Behind a robot's wrist, the forearm's root is a block with a slot 47 high through it, where a loop of cables lies. The cap shuts the slot's front, so that the loop can't reach the wrist turning before it. Distances are from the wrist's axis. The block's front face is at 67.5 and is 67 high, with a wall 10 thick above and below the slot. Two side plates stand 68 apart, and the wrist sweeps a radius of 61. Screws that fasten the block are reached through the slot, so the cap must come off. The cables only lean on it. Fifty arms a year need one each.

With hardly any load, the room and the screws set the size. A 2 mm plate leaves 4.5 between its face and the wrist's sweep. It is also just enough for countersunk M2.5 heads, whose cone is 1.55 deep, so nothing stands proud toward the wrist.

The plate is 67 x 67, which leaves 0.5 to each side plate for paint and an easy fit. Four screws at ±22 across and ±28 up sit near the middle of the block's 10 mm walls, 4.5 outside the slot. It is milled from 6061 and painted like the faces round it. The corners have a radius of 1.

The part in CadQuery (millimetres):

```python
"""Root cap. The origin is in the middle of its back, which lies on the block 67.5 from the wrist's axis; x runs across from side plate to side plate, y up, z toward the wrist."""

import cadquery as cq

GAP = 1
CLEARANCE = {2.5: 2.9, 3: 3.4, 4: 4.5, 5: 5.5, 6: 6.6}  # ISO 273, medium
COUNTERSINK = 2.24  # ISO 10642, times the thread
FORK_IN = 34
ROOT_HALF = 33.5
CAP_T = 2
ROOT_ROW = 28
CAP_SCREWS = 22
SCREW = 2.5

cap = (
    cq.Workplane("XY")
    .box(2 * FORK_IN - GAP, 2 * ROOT_HALF, CAP_T, centered=(True, True, False))
    .edges("|Z")
    .fillet(1)
    .faces(">Z")
    .workplane(origin=(0, 0, CAP_T))
    .rect(2 * CAP_SCREWS, 2 * ROOT_ROW, forConstruction=True)
    .vertices()
    .cskHole(CLEARANCE[SCREW], COUNTERSINK * SCREW, 90)
)

result = cap
```
